The upper run of a rubber track needs a support roller halfway along, and this piece holds that roller's axle above the side beam.

From the beam's top, which is 20 mm wide, the axle's axis is 72 mm up and runs crosswise. The axle sits in a turned steel boss, 19.8 mm across, that passes right through the piece and has a flange on one side. The boss is welded in, and its flange needs the piece's faces 10 mm each side of the track's middle plane. Track lugs pass over the axle and come down to 38 mm from its axis. A welded sheet lid closes the top.

Loads are small: about 50 N down, with 250 N sideways at the roller's rim, 49 mm above the axis, as an allowance for turns. It gets rain and mud. Two a machine, 400 a year.

The two faces 20 mm apart suit a piece of 40 × 20 mm tube on end, in S355 with a 2 mm wall. It is sawn square and welded to the beam.

Sideways load governs: 250 N × 121 mm = 30 N m at the foot. Over 1,376 mm³ that is 22 MPa, so the wall could be thinner for strength; it is ample for welding.

A 20 mm hole goes through both wide walls at 72 mm, with 0.2 mm of play for the boss. The tube runs on 14 mm past the axis, to 86 mm. That leaves 4 mm of wall above the hole and stays far below the lugs.

Lid, boss and beam close the tube, so a 4 mm hole through both wide walls, 12 mm from the bottom, vents it for welding and lets out any water above that level.

The part in CadQuery (millimetres):

```python
"""Carrier post, lying along X: x = 0 is its foot on the beam's top, +X is up, and Z runs across the track."""

import cadquery as cq

CARRIER_Z = 197
VENT_D = 4  # vents and drains a tube that is welded shut
TUBE_W, TUBE_H, TUBE_INNER_R = 40, 20, 1
TUBE_WALL, THICK_WALL = 2, 3  # the post's wall, and that of the frame's cross tubes, from which the beam's height follows
THICK_PLATE_T = 8
RAIL_Z = 120
CROSS_Z = RAIL_Z + TUBE_H
FOOT_Z = CROSS_Z - TUBE_H / 2 + THICK_WALL
BEAM_Z = FOOT_Z - THICK_PLATE_T - TUBE_W / 2
BEAM_TOP = BEAM_Z + TUBE_W / 2
PAST_AXLE = 14  # the post runs on past the roller's axis
POST_L = CARRIER_Z - BEAM_TOP + PAST_AXLE
VENT_Z = 12  # in the post
BOSS_HOLE = 20
POST_HOLES = [(POST_L - PAST_AXLE, BOSS_HOLE), (VENT_Z, VENT_D)]
length = POST_L
holes = POST_HOLES
wall = TUBE_WALL

bore = (
    cq.Workplane("YZ")
    .rect(TUBE_W - 2 * wall, TUBE_H - 2 * wall)
    .extrude(length)
    .edges("|X")
    .fillet(TUBE_INNER_R)
)
piece = (
    cq.Workplane("YZ")
    .rect(TUBE_W, TUBE_H)
    .extrude(length)
    .edges("|X")
    .fillet(TUBE_INNER_R + wall)
    .cut(bore)
)
for x, d in holes:
    piece = piece.cut(cq.Workplane("XY").center(x, 0).circle(d / 2).extrude(TUBE_H, both=True))

result = piece
```
